A self-adhesive Wi-Fi antenna, 40 × 7 × 0.3 mm, has to lie flat in the open underside of a metal hood, shielded from fingers and splashes from below but not from radio waves. Measured from the hood's lower lip and the rear face of a 1.5 mm mounting plate, the antenna's centre belongs 3.75 mm behind that face, midway between the hood's front and a moving metal cover 16 mm behind the face. The plate ends 2 mm above the lip and has a notch, 54.6 mm wide and open downward, whose top is at 13.3 mm; M3 screws come through it from the front 34 mm either side of the middle, 7 mm up. The antenna's lead rises from its centre, and 200 sets a year are built.

The holder has to be plastic, since metal would screen the antenna, and at 200 a year a mould wouldn't pay. It is printed in PETG, standing on its floor, without supports.

- **Floor:** 2.2 mm thick, it closes the underside below the antenna. A recess of 40.6 × 7.6 mm, 0.6 mm deep, places the strip with 0.3 mm of play.
- **Middle:** open above the floor over 48 mm, so the lead rises freely.
- **Ends:** two solid blocks, 12 mm high, with 4 mm holes for heat-set M3 inserts. The holes are 7 mm deep in 9 mm of depth, so they stay closed behind.
- **Spigot:** 54 mm wide and 1.5 mm deep, it enters the plate's notch and sets the tray sideways before the screws go in.

The tray sits 1 mm above the hood's lip and ends 7 mm short of the moving cover.

CAD program (CadQuery, mm):

```python
"""Antenna tray. Its origin is the middle of its underside, at the plate's rear face and 1 mm above the hood's lip; +Y points to the moving cover, +Z up."""

import cadquery as cq

HAND_EDGE = 0.5  # chamfer on the spigot's front corners
SHEET = 1.5
ANTENNA_L = 40
ANTENNA_W = 7
TRAY_W, TRAY_D, TRAY_H, TRAY_FLOOR, TRAY_ROOM, TRAY_SPIGOT, TRAY_HOLES = 80, 9, 12, 2.2, 48, 54, 68
TRAY_RECESS, TRAY_PLAY, INSERT_D, INSERT_L = 0.6, 0.3, 4, 6
EDGE = 0.3

ANTENNA_Y = (TRAY_D - SHEET) / 2

# The hood shuts the computer in with metal, so its antenna lies in the hood's open underside, midway between the hood's front and the moving cover.
# The tray's plastic floor is its window, and keeps splashes and fingers off it
spigot = (
    cq.Workplane("XY", origin=(0, -SHEET, 0))
    .box(TRAY_SPIGOT, SHEET, TRAY_H, centered=(True, False, False))
    .edges("|Z and <Y")
    .chamfer(HAND_EDGE)
)
room = cq.Workplane("XY", origin=(0, ANTENNA_Y, TRAY_FLOOR)).box(
    TRAY_ROOM, TRAY_D + SHEET, TRAY_H, centered=(True, True, False)
)
recess = cq.Workplane("XY", origin=(0, ANTENNA_Y, TRAY_FLOOR)).box(
    ANTENNA_L + 2 * TRAY_PLAY, ANTENNA_W + 2 * TRAY_PLAY, 2 * TRAY_RECESS
)

tray = (
    cq.Workplane("XY")
    .box(TRAY_W, TRAY_D, TRAY_H, centered=(True, False, False))
    .edges("|Z and >Y")
    .fillet(3)
    .union(spigot)
    .cut(room)
    .cut(recess)
)

# Flat-bottomed bores with a lead-in
result = (
    tray.copyWorkplane(cq.Workplane("XZ", origin=(0, 0, TRAY_H / 2)))
    .pushPoints([(-TRAY_HOLES / 2, 0), (TRAY_HOLES / 2, 0)])
    .cskHole(INSERT_D, INSERT_D + 2 * EDGE, 90, depth=INSERT_L + 1)
)
```
